Wires and two air hoses pass through the hollow drive shaft of a robot's roll joint, which spins at up to 3,750 rpm, and this part must keep them from touching it. Zero is the floor of a 1.5 mm deep recess in the forearm's rear face: a 7.5 mm wall with a Ø19 hole lies in front of it, and behind it the shaft, with a bore of 20 mm, runs from 2.5 to 66.8 mm. A bought nylon bush with a rounded mouth and a socket of Ø17.7, 4.4 mm deep, goes on the rear end beyond the shaft, the largest plug to be threaded is about 13.3 mm over its corners, and the bundle has to be tied down just ahead of the wall; 1,500 a year.

The tube lies close inside a fast shaft, so it must be straight, stiff and thin. I turn it from 6061 bar with a Ø16 bore, which passes the 13.3 mm plug. Behind the wall it is Ø18.4, with 1.2 mm of metal and 0.8 mm of air to the shaft all round.

It is held at one end only. A 7 mm length, 0.05 mm over the hole, is pressed into the forearm's wall up to a collar of Ø24. The collar is 1.8 mm thick, so it stays 0.7 mm short of the shaft's end.

The far end reaches 71.8 mm and steps down to Ø17.9, where the bush grips. The bush then lies 0.6 mm beyond the shaft, so the wires meet only nylon there.

In front of the wall, most of the tube is milled away over 12 mm. The tongue that remains takes the cable tie, and tumbling takes off its sharp edges.

CAD program (CadQuery, mm):

```python
"""Guard tube. Keeps the harness off the roll joint's hollow drive shaft and the pulley on its rear end; its front end is cut down to a tongue for a tie."""

import cadquery as cq

HOUSING_FRONT = -92
FOREARM_BACK = HOUSING_FRONT - 1
ROLL_MOTOR_X = -24
SMALL_PLATE = 3
ROLL_SEAT = FOREARM_BACK - 1.5

GUARD_SEAT = 19
ROLL_SHAFT_END = ROLL_MOTOR_X - SMALL_PLATE - 0.7 - ROLL_SEAT
GUARD_BORE, GUARD_TONGUE, GUARD_FLAT, GUARD_END = 16, (-21, -9), 4, ROLL_SHAFT_END + 5
GUARD_TUBE = [(GUARD_BORE / 2, GUARD_TONGUE[0]), (9.3, GUARD_TONGUE[0]), (9.3, -8), (GUARD_SEAT / 2 + 0.025, -7), (GUARD_SEAT / 2 + 0.025, 0), (12, 0), (12, 1.8), (9.2, 1.8), (9.2, GUARD_END - 4.4), (8.95, GUARD_END - 4.4), (8.95, GUARD_END), (GUARD_BORE / 2, GUARD_END)]

tube = (
    cq.Workplane("XZ")
    .polyline(GUARD_TUBE)
    .close()
    .revolve(360, (0, 0), (0, 1))
)

# both ends and the collar have their square outer corners broken
tube = tube.faces("<Z or >Z").edges().chamfer(0.3)
tube = tube.edges("%CIRCLE").edges(cq.selectors.RadiusNthSelector(-1)).chamfer(0.3)

tube = tube.cut(
    cq.Workplane("XY", origin=(GUARD_FLAT - 10, 0, GUARD_TONGUE[1]))
    .rect(20, 24)
    .extrude(-20)
)

result = tube
```
